- Covers a finger mechanism from below, in the U-shaped hand of a robot that carries wafer boxes. x runs from the hand's middle. y = 0 is the front face of the post that holds it; the prongs point to -y.
- To cover: bays across the root, x ±113.5, y -57 to -4, of which the middle one, x ±22, runs on back over the post; and a shaft channel in each prong, x ±102.5 to ±113.5, back from y -145, which widens to x ±96 to ±115 from y -69 to -48.
- Keep open: the finger openings beyond y -149, and all within x ±90 ahead of y -62.
- The hand's outer edges lie at x ±132. A recess will be cut to suit the plate.
- Solid metal for M2 threads: (±118, -125), (±99, -125), (±118, -13), (0, -50).
- Boxes pass close below, so nothing may stand proud.
- No load but its own weight. 40 a year.

The areas to cover make a U, and one sheet does it all but for a slit at the post. The root part is 248 mm wide, from y -60 to -1, so it stops 1 mm short of the post. That leaves a slit 1 mm wide and 44 mm long into the middle bay, which should be covered. The back edge must move to y -0.2: the slit is then 0.2 mm wide, and the plate still stays clear of the post. Two legs, each 30 mm wide, run forward to y -146 over the shaft channels and leave the finger openings free.

The sheet is 2 mm thick, because the heads must lie flush: an M2 countersink is about 1 mm deep, and that leaves 1 mm of metal under it. Thinner sheet would leave less, and thicker sheet would need a deeper recess in the hand.

Aluminium 5052-H32 is light at the end of the arm and cuts cleanly by laser. The countersinks are drilled in a jig. All corners have a radius of 3.2 mm, so that an ordinary end mill can cut the recess to match. Tumbling breaks the edges.

The part in build123d (millimetres):

```python
"""Under plate."""

from build123d import *

CLEAR = {2: 2.4, 3: 3.4, 4: 4.5, 5: 5.5, 6: 6.6, 8: 9}  # ISO 273, medium
SUNK_HEAD = 2.24  # ISO 10642: head diameter over thread diameter
UNDER_T = 2
UNDER_X = (94, 124)
UNDER_Y = (-146, -60, -1)
UNDER_SCREWS = [(s * x, y) for s in (-1, 1) for x, y in ((118, -125), (99, -125), (118, -13))] + [(0, -50)]
FACES = {"+Z": (0, 0, 1), "-Z": (0, 0, -1), "+Y": (0, 1, 0), "-Y": (0, -1, 0), "+X": (1, 0, 0), "-X": (-1, 0, 0)}
DOWNWARD = (Align.CENTER, Align.CENTER, Align.MAX)
CENTRE = [(0, 0)]


def on(face, at, spots=CENTRE):
    """Places on a face, z pointing out of it. Spots are (x, y), (x, z) or (y, z)."""
    point = {"Z": lambda u, v: (u, v, at), "Y": lambda u, v: (u, at, v), "X": lambda u, v: (at, u, v)}[face[1]]
    return [Location(Plane(point(*s), x_dir=(0, 1, 0) if face[1] == "X" else (1, 0, 0), z_dir=FACES[face])) for s in spots]


def both(size, middle=0):
    return middle - size, middle + size


def patch(us, vs, r=0, mode=Mode.ADD):
    """A rectangle between limits."""
    with Locations((sum(us) / 2, sum(vs) / 2)):
        w, h = abs(us[1] - us[0]), abs(vs[1] - vs[0])
        RectangleRounded(w, h, r, mode=mode) if r else Rectangle(w, h, mode=mode)


def bore(places, d, depth, lead=0):
    with Locations(*places):
        Cylinder(d / 2, depth, align=DOWNWARD, mode=Mode.SUBTRACT)
        if lead:
            Cone(d / 2, d / 2 + lead, lead, align=DOWNWARD, mode=Mode.SUBTRACT)


def countersunk(places, size, depth):
    bore(places, CLEAR[size], depth, (SUNK_HEAD * size - CLEAR[size]) / 2)


def under_outline(grow=0):
    (x0, x1), (y0, y1, y2) = UNDER_X, UNDER_Y
    with BuildSketch() as outline:
        patch(both(x1 + grow), (y0 - grow, y2 + grow))
        patch(both(x0 - grow), (y0 - 10, y1 - grow), mode=Mode.SUBTRACT)
        fillet(outline.vertices(), 3.2)
    return outline.sketch


with BuildPart() as plate:
    extrude(under_outline(), UNDER_T)
    countersunk(on("-Z", 0, UNDER_SCREWS), 2, UNDER_T)

result = plate.part
```
